- Line or neutral pin of an IEC 60320 C20 inlet: it takes 16 A from the cord's connector to a wire inside.
- Datum: the floor of the inlet's recess.
- The standard's blade is 6 x 2 mm. It stands 15 mm out of the floor, so that an 18 mm earth pin makes first.
- The floor is glass-filled nylon, 4 mm thick, and is moulded round the pin. The nylon there measures 12 x 5 mm.
- The other live pin is 13 mm away, measured along the blade's 6 mm width.
- A 2.5 mm² stranded wire is soldered on behind the floor, after moulding. It must hold by itself before soldering.
- Free depth behind the floor: 22 mm.
- The connector's pull of 60 N may fall on one pin.
- 20,000 a year.

Brass strip of 2 mm gives the blade its thickness directly, so the pin is a flat blank: pierced, blanked, tumbled and tinned, with no bend.

A shoulder 9 mm wide and 1.6 mm high lies buried in the middle of the nylon. Under 60 N its front edges press with 60 / (3 x 2) = 10 MPa. The two live shoulders stand 4 mm apart.

Behind the floor the tail is 7 mm wide and 14 mm long, with a 3.2 mm eye that the wire hooks through before soldering. Between eye and floor it narrows to 3 mm over 5 mm of length. That cuts the path for soldering heat from 14 to 6 mm², to spare the nylon, and still carries 16 A at 2.7 A/mm². The blade's tip is chamfered 1 mm to lead into the connector.

The part in OpenSCAD (millimetres):

```openscad
// Inlet pin.

$fn = 96;

PIN_W = 6;
PIN_T = 2;
LIVE_PIN = 15;
PIN_SEAT = 4;
PIN_TIP = 1;
PIN_SHOULDER = [9, 1.6];
PIN_R = 0.3;
PIN_TAIL = [7, 14];
PIN_EYE = 3.2;
PIN_WAIST = [3, 2, 7];  // the waist (width, from, to) keeps the soldering heat from the nylon
PIN_EYE_AT = PIN_TAIL[0] / 2 - PIN_SEAT - PIN_TAIL[1];

// Corners of an inlet pin, from the floor of the well: solder tail, shoulder and blade.
function pin_outline(length) =
    let (
        w = PIN_W / 2,
        tail = PIN_TAIL[0] / 2,
        waist = PIN_WAIST[0] / 2,
        shoulder = PIN_SHOULDER[0] / 2,
        end = -PIN_SEAT - PIN_TAIL[1],
        far = -PIN_SEAT - PIN_WAIST[2],
        near = -PIN_SEAT - PIN_WAIST[1],
        low = -(PIN_SEAT + PIN_SHOULDER[1]) / 2,
        high = -(PIN_SEAT - PIN_SHOULDER[1]) / 2,
        right = [
            [tail, end], [tail, far], [waist, far], [waist, near], [tail, near],
            [tail, low], [shoulder, low], [shoulder, high],
            [w, high], [w, length - PIN_TIP], [w - PIN_TIP, length]
        ]
    )
    concat(right, [for (i = [len(right) - 1 : -1 : 0]) [-right[i][0], right[i][1]]]);

// Rounds the outer corners, then the inner ones.
module round_corners(r) {
    offset(r = -r) offset(delta = r)
        offset(r = r) offset(delta = -r)
            children();
}

module pin(length) {
    rotate([90, 0, 0])
        linear_extrude(height = PIN_T, center = true)
            difference() {
                round_corners(PIN_R)
                    polygon(pin_outline(length));
                translate([0, PIN_EYE_AT])
                    circle(d = PIN_EYE);
            }
}

pin(LIVE_PIN);
```
